An aileron 897 mm long has two 1 mm skins round an 18 mm spar tube, which lies on the hinge line. Near mid-length a hinge eye holds the tube from y = 456 mm, measured from the inboard end, and the skins are notched for it from y = 452.5. The skins need a tie to the tube right beside that notch, clear of the eye. Outside, the section there is a round nose of about 13.8 mm radius on the hinge line, running straight to a thin trailing edge 85 mm behind it. The eye passes about 100 N when the wing bends at 3 g. The aileron must stay light behind its hinge. Supply 120 a year.

Air load on the skins has to reach the tube close to the eye, and the notch's cut edge needs support. A small rib bonded to both does this. It is printed in PA12 powder like the aileron's end ribs, which needs no tool for 120 a year. Along the span its edges taper by only 0.03 mm a side, which the glue would take up, so a square-edged plate would fit too.

The rib is 8 mm thick, from y = 445 to 453. So it just backs the notch's edge, and keeps 3 mm from the eye. Its outline is the skins' inside less 0.1 mm for glue. The tube's hole is 18.2 mm, with about 3.6 mm of nylon left round the nose. The load is square to the tube, which bears on 18 x 8 = 144 mm², so 100 N makes 0.7 MPa: little for epoxy or nylon.

It stops about 61 mm behind the hinge. Further back the room is under 8 mm high, and weight there would count most.

CAD program (FreeCAD, mm):

```python
"""Aileron middle rib."""

import math
import FreeCAD as App
import Part
from FreeCAD import Vector

UPPER, LOWER = FACES = (1, -1)
BOND = 0.1
FLAP_SKIN = 1
ROOT_SECTION, TIP_SECTION, TAPER_END = (-129, 342, 69, 14), (-44, 259, 44, 9), 1920
TRAILING_EDGE = 1.5  # half its thickness
AILERON_FROM = 899
AILERON_TO = 1796
AILERON_SHARE = 0.76
FLAP_EDGE = 1.2
FLAP_SPIGOT = 8
AILERON_SPAR_D = 18  # round the hinge rod


def blend(a, b, share):
    return tuple(p + (q - p) * share for p, q in zip(a, b))


def foil_height(u, thickness, camber, face):
    """Height of one face of a NACA four-digit section at the share u of its chord."""
    naca = 10 * (0.2969 * math.sqrt(u) - 0.126 * u - 0.3516 * u**2 + 0.2843 * u**3 - 0.1036 * u**4)
    return 4 * camber * u * (1 - u) + face * (thickness / 2 * naca + TRAILING_EDGE * u)


def aileron_section(y):
    """The hinge point at y, the nose radius there, and the length to the trailing edge."""
    leading, trailing, thickness, camber = blend(ROOT_SECTION, TIP_SECTION, y / TAPER_END)
    x = leading + AILERON_SHARE * (trailing - leading)
    top, bottom = (foil_height(AILERON_SHARE, thickness, camber, face) for face in FACES)
    hinge = Vector(x, y, (top + bottom) / 2)
    return hinge, (top - bottom) / 2 - 0.3, (Vector(trailing, y, 0) - hinge).Length


HINGES, NOSES, CHORDS = zip(aileron_section(AILERON_FROM), aileron_section(AILERON_TO))
AILERON_LENGTH = (HINGES[1] - HINGES[0]).Length


def flap_section(y, wall):
    """The aileron's outline at y, inside its wall."""
    nose, chord = blend((NOSES[0], CHORDS[0]), (NOSES[1], CHORDS[1]), y / AILERON_LENGTH)
    r, t = nose - wall, math.radians(98)
    upper, lower = (Vector(-math.cos(t) * r, y, face * math.sin(t) * r) for face in FACES)
    upper_end, lower_end = (Vector(chord - wall, y, face * (FLAP_EDGE - wall)) for face in FACES)
    return Part.Wire([
        Part.Arc(lower, Vector(-r, y, 0), upper).toShape(),
        Part.LineSegment(upper, upper_end).toShape(),
        Part.LineSegment(upper_end, lower_end).toShape(),
        Part.LineSegment(lower_end, lower).toShape(),
    ])


start = round((AILERON_LENGTH - FLAP_SPIGOT) / 2)
rib = Part.makeLoft([flap_section(y, FLAP_SKIN + BOND) for y in (start, start + FLAP_SPIGOT)], True, True)
rib = rib.common(Part.makeBox(30 + 0.8 * CHORDS[1], FLAP_SPIGOT + 2, 60, Vector(-30, start - 1, -30)))
spar_seat = Part.makeCylinder(AILERON_SPAR_D / 2 + BOND, FLAP_SPIGOT + 2, Vector(0, start - 1, 0), Vector(0, 1, 0))

result = rib.cut(spar_seat)
Part.show(result)
```
